- Holds a motor and a rotor shaft's bearings at gear distance, inside the arm of a toy drone. Four per craft, 800,000 a year.
- Datum: rotor axis; z = 0 at the arm's joint with its cover; x outward; mm.
- Motor: 8 across, 16 long, shaft up, axis at x -8.55, front face at z 2.4. Its pinion is 4.1 across and starts at z 3.4.
- Rotor shaft: runs in two bronze bushes, 3 across and 2 long. Its gear, 14.2 across, starts at z 3.9.
- The arm's ledges press down at z 3.5, from radius 7.9 outward, and the cover's ribs push up at z 2.4, from radius 7 outward. The room's radius is 9.2; toward the body it opens into the arm, and below, the cover's cup leaves a radius of 5.2 round the motor's axis at z -4.4. Two keys, 1.2 wide, reach in to radius 8.2 on the y axis. A 2.8 boss stands at x 8.8.
- Rotor: 0.5 N thrust, 8 mN m peak torque, about 7,000 rpm in hover and 8,600 at full throttle.

Gears this small need a steady centre distance, so both axes belong in one piece. An ABS moulding takes the 8.55 mm from its mould, with no adjustment at assembly.

The base is a plate 1.1 thick and 18.2 across, trapped between ledges and ribs. Notches for the two keys stop it turning, and a cut-out clears the boss.

A sleeve below grips the motor. Its bore is 7.92 over the top 2.8 mm, for a light press fit, and widens below so that the can enters easily. A 4.6 hole above lets the pinion through.

The shaft's tower runs down to z -4.6, with a bush pressed in at each end. Their middles are 6.7 apart, which steadies a propeller that overhangs the upper one. Each bush stands 0.3 proud, so the turning parts rub on bronze and not on ABS. A web ties tower and sleeve together.

The part in FreeCAD (millimetres):

```python
"""Motor holder. Carries motor and bushes at the gears' centre distance"""

import math
import FreeCAD as App
import Part
from FreeCAD import Vector

DRAFT = 1.0
TIGHT = 0.04                                # on the diameter of a bush; the motor has twice this
NOSE_SCREW_X, NOSE_BOSS = 8.8, 2.8          # the arm's boss, for a screw that holds the cover
LEDGE_R = 7.9
MODULE = 0.3
PINION_TEETH = 11
GEAR_TEETH = 46
MOTOR_X = -MODULE * (PINION_TEETH + GEAR_TEETH) / 2
MOTOR_D = 8
MOTOR_Z = 2.4
MOTOR_GRIP = 2.8
HOLDER_R, HOLDER_Z, HOLDER_TOP, SLEEVE_D, SLEEVE_END, TOWER_D, TOWER_END = 9.1, 2.4, 3.5, 10, -4.4, 5, -4.6
BUSH_D = 3
BUSH_L = 2
BUSH_PROUD = 0.3


def oblong(x0, x1, y0, y1, z, inset=0.0):
    """A closed rectangular wire at height z, each side set in by inset."""
    x0, x1, y0, y1 = x0 + inset, x1 - inset, y0 + inset, y1 - inset
    return Part.makePolygon([Vector(x0, y0, z), Vector(x1, y0, z), Vector(x1, y1, z), Vector(x0, y1, z), Vector(x0, y0, z)])


def drafted(x0, x1, y0, y1, root, tip, draft=DRAFT):
    """An oblong carried from height root to height tip, narrowing by the draft."""
    inset = abs(tip - root) * math.tan(math.radians(draft))
    return Part.makeLoft([oblong(x0, x1, y0, y1, root), oblong(x0, x1, y0, y1, tip, inset)], True, True)


def pin(x, d, tip, root, draft=0.6):
    """A boss or cored hole, d across at height tip and widening towards height root."""
    height = abs(root - tip)
    wide = d / 2 + height * math.tan(math.radians(draft))
    start, way = Vector(x, 0, tip), Vector(0, 0, math.copysign(1, root - tip))
    if draft:
        return Part.makeCone(d / 2, wide, height, start, way)
    return Part.makeCylinder(d / 2, height, start, way)


def lead_in(x, d, z, way, size=0.3):
    """The chamfer at the mouth of a hole that runs from height z upward (way 1) or downward (-1)."""
    return pin(x, d - 0.2, z + way * (size + 0.1), z - way * 0.01, 45)


def disc(x, y, radius):
    """A disc as thick as the holder's plate."""
    return Part.makeCylinder(radius, HOLDER_TOP - HOLDER_Z, Vector(x, y, HOLDER_Z))


holder = disc(0, 0, HOLDER_R).fuse(disc(MOTOR_X, 0, SLEEVE_D / 2 + 0.2)).removeSplitter()
notch = 2 * (HOLDER_R - LEDGE_R - 0.2)
for side in (1, -1):
    corner = Vector(-1.25 / 2, side * HOLDER_R - notch / 2, HOLDER_Z)
    holder = holder.cut(Part.makeBox(1.25, notch, HOLDER_TOP - HOLDER_Z, corner))
    holder = holder.cut(disc(0.5, side * 5.2, 1.8))
holder = holder.cut(disc(NOSE_SCREW_X, 0, NOSE_BOSS / 2 + 0.3))

holder = holder.fuse(pin(MOTOR_X, SLEEVE_D, SLEEVE_END, HOLDER_Z, DRAFT))
holder = holder.fuse(pin(0, TOWER_D, TOWER_END, HOLDER_Z, DRAFT))
holder = holder.fuse(drafted(MOTOR_X + MOTOR_D / 2, -BUSH_D / 2, -0.7, 0.7, HOLDER_Z, TOWER_END + 0.5))
holder = holder.removeSplitter()

deep = BUSH_L - BUSH_PROUD
holes = [
    pin(MOTOR_X, MOTOR_D - 2 * TIGHT, MOTOR_Z, MOTOR_Z - MOTOR_GRIP, 0),
    pin(MOTOR_X, MOTOR_D - 2 * TIGHT, MOTOR_Z - MOTOR_GRIP, SLEEVE_END, 0.8),
    pin(MOTOR_X, 4.6, HOLDER_TOP, 0, 0),
    pin(0, 2.2, HOLDER_TOP, TOWER_END, 0.8),
    pin(0, BUSH_D - TIGHT, HOLDER_TOP - deep, HOLDER_TOP, 0),
    pin(0, BUSH_D - TIGHT, TOWER_END + deep, TOWER_END, 0),
]
holes += [
    lead_in(MOTOR_X, MOTOR_D, SLEEVE_END, 1),
    lead_in(0, BUSH_D - TIGHT, TOWER_END, 1),
    lead_in(0, BUSH_D - TIGHT, HOLDER_TOP, -1),
]
for hole in holes:
    holder = holder.cut(hole)

result = holder.removeSplitter()
Part.show(result)
```
